- Three upright walls of a cover over a tiller's electrics: front, inner side and rear. A separate lid forms the top and the outer side.
- Datum: outer corner of front and inner side at deck level. X runs across, Y to the rear, H up.
- Tray inside: X 1.5 to 80, Y 3 to 196. Front and outer walls 44 mm high; rear wall 60, ending at X 77.5. M4 nuts in its inner wall at Y 58 and 86, H 133.
- Lid: underside at H 146.5, outer wall's inside at X 80.5, with an 18 mm bevel between them.
- In the inner side: a 6 mm switch at Y 17, H 129, and a 12 mm button at Y 15, H 110.
- In the rear: a 6.35 mm antenna socket at X 66, H 111.
- Grommets stand 2 mm proud of the tray's rear wall, up to H 41.5, between X 8 and 75.
- Hosed down after hire. 300 a year.

Water runs down, so the walls must lap outside the tray. A single U, folded from laser-cut 1.5 mm DC01, gives three walls with no seam at two of the corners. The lid is welded on, and both are painted together.

The U is 80.5 by 199 mm. It starts at H 27, so it overlaps the tray's 44 mm front wall by 17. Its top meets the lid's underside at 146.5. The two free upper corners are cut off at 17.3 mm, to fit under the lid's bevel.

Front and rear stand 1.5 mm off the tray. The grommets project 2 mm and would catch, so the rear wall is cut away up to H 44 there. The tray's taller rear wall still laps behind it by 16 mm, but only as far as X 77.5. From there to the lid the tray's outer wall ends at H 44, so a cut run out to the lid would leave no lap, and a hose could spray in at that corner. The cut therefore stops at X 76.5, just past the grommets. The strip beyond it reaches down to H 27 and laps the tray's outer wall by 17 mm.

With a square upper corner, the cut would come within 1 mm of the opening above that outer wall. A 12 mm slant across the corner makes this 9 mm. The grommet there is round, 35 mm across with its centre at X 57, H 24, and clears the slant by 1.9 mm.

The holes are 4.5 mm for the two cover screws, 6.2 for the switch, 12.2 for the button and 6.6 for the antenna socket.

The model, in CadQuery:

```python
"""Control cover sides.

In x and y the part stands where it sits on the machine; its z counts from the deck.
The brief's datum lies at x 76, y -229, z 0.
Heights in the constants count from the ground, 84 below the deck.
"""

import math
import cadquery as cq

CLEAR = {3: 3.4, 4: 4.5, 5: 5.5, 6: 6.6, 8: 9, 10: 11}  # clearance holes
DECK_Z = 84
SKIN = 1.5
CONTROL_X, CONTROL_Y, CONTROL_Z, CONTROL_CHAMFER = (76, 158), (-229, -30), (111, 232), 18
CONTROL_SCREWS, SWITCH_AT, STOP_AT = ((-143, 217), (-171, 217)), (-212, 213), (-214, 194)
CONTROL_WALL = 128
ANTENNA_AT = (142, 195)

CONTROL_TOP, CONTROL_LOW = CONTROL_Z[1] - DECK_Z, CONTROL_Z[0] - DECK_Z


def block(x, y, z):
    """A box between two values on each axis."""
    return cq.Workplane(origin=(x[0], y[0], z[0])).box(x[1] - x[0], y[1] - y[0], z[1] - z[0], centered=False)


def across(size, places):
    """Cutters for holes along x at (y, height above the ground)."""
    return cq.Workplane("YZ", origin=(x0, 0, -DECK_Z)).pushPoints(places).circle(size / 2).extrude(SKIN)


x0, x1, (y0, y1), top = CONTROL_X[0], CONTROL_X[1] - SKIN, CONTROL_Y, CONTROL_TOP - SKIN
c = CONTROL_CHAMFER - SKIN * (2 - math.sqrt(2)) + 0.2

# bent sheet, open towards +x
inside = block((x0 + SKIN, x1), (y0 + SKIN, y1 - SKIN), (CONTROL_LOW, top)).edges("|Z and <X").fillet(SKIN)
sides = (
    block((x0, x1), (y0, y1), (CONTROL_LOW, top))
    .edges("|Z and <X").fillet(2 * SKIN)
    .edges(">X and >Z").chamfer(c)
    .cut(inside)
)

# clears the grommets; the wall left here laps the tray's low outer wall
wall = cq.Workplane("XZ", origin=(0, y1, -DECK_Z))
opening = wall.polyline([
    (x0 + 6, CONTROL_Z[0]),
    (x1 - 4, CONTROL_Z[0]),
    (x1 - 4, CONTROL_WALL - 12),
    (x1 - 4 - 12, CONTROL_WALL),
    (x0 + 6, CONTROL_WALL),
]).close().extrude(SKIN)
sides = sides.cut(opening)

sides = sides.cut(across(CLEAR[4], CONTROL_SCREWS))
sides = sides.cut(across(6.2, [SWITCH_AT]))
sides = sides.cut(across(12.2, [STOP_AT]))

antenna = cq.Workplane("XZ", origin=(0, y1, -DECK_Z)).center(*ANTENNA_AT).circle(6.6 / 2).extrude(SKIN)
sides = sides.cut(antenna)  # for the RP-SMA socket

result = sides
```
